A cabinet's floor needs a raised front edge that keeps spills in and carries the door seal. Heights are from the floor's upper face, x from the middle. The cabinet's mouth is bowed to a radius of 689 mm and ends at side walls at x = ±210. The doors' lower edge lies at 12 mm in the middle, 16 mm at x = ±120 and 42 mm at ±210. The seal is bonded onto this part's upper edge, and its lip, 1 mm below that edge, must meet the doors at least 5 mm above their own edge. Trays are lifted in over it, so it should stay low, and a 50 kg load may be rested on it. It is wiped with disinfectant. 300 a year.

Low for the trays, but always above the doors' edge: that settles the outline. The top is level at 25 mm between x = -120 and 120, then rises in a straight line to 55 mm at the side walls. The seal's lip then meets the doors at least 8 mm above their edge, and the seal has only one gentle bend to follow on each side before it reaches the wall.

The sheet is stainless 304, 0.8 mm thick, laser-cut flat and rolled to the mouth's radius of 689 mm. It is welded along the floor and up both walls, which makes a tray of the floor. The curve also stiffens the thin upright edge. If 490 N rests on two spots only 20 mm long, the pressure in the sheet is 490 / (2 × 20 × 0.8) = 15 MPa. The seal covers the cut edge, so it needs no hem.

The model, in CadQuery:

```python
"""Liner sill. Makes a tray of the floor, and rises with the doors' foot. z = 0 is the ground, 226.8 below the upper face of the cabinet's floor; -y is the front."""

import math
import cadquery as cq

HALF = 267
FRONT = -350
BOW = 700
CORNER = 40
BOW_Y = FRONT + BOW
CORNER_Y = BOW_Y - math.sqrt((BOW - CORNER) ** 2 - (HALF - CORNER) ** 2)
ROOF_Z = 996
DECK_Z = 199
DECK_T = 2
TUBE = 25
FRAME_Z = DECK_Z + DECK_T
LINER_HALF = 210
LINER_Z = (FRAME_Z + TUBE, 812)
LINER_T = 0.8
LINER_IN = 11
SILL_KNEE = (120, 252)
SILL_END_Z = 282
SILL_TOP = [(-LINER_HALF, SILL_END_Z), (-SILL_KNEE[0], SILL_KNEE[1]), SILL_KNEE, (LINER_HALF, SILL_END_Z)]


def bow_band(near, far):
    """What lies between two depths behind the bowed front."""
    return (
        cq.Workplane("XY", origin=(0, BOW_Y, 0))
        .circle(BOW - near)
        .circle(BOW - far)
        .extrude(ROOF_Z)
    )


LINER_FLOOR = LINER_Z[0] + LINER_T

sill = (
    cq.Workplane("XZ", origin=(0, FRONT, 0))
    .polyline([(-LINER_HALF, LINER_FLOOR), (LINER_HALF, LINER_FLOOR), *SILL_TOP[::-1]])
    .close()
    .extrude(FRONT - CORNER_Y - 20)
    .intersect(bow_band(LINER_IN, LINER_IN + LINER_T))
)

result = sill
```
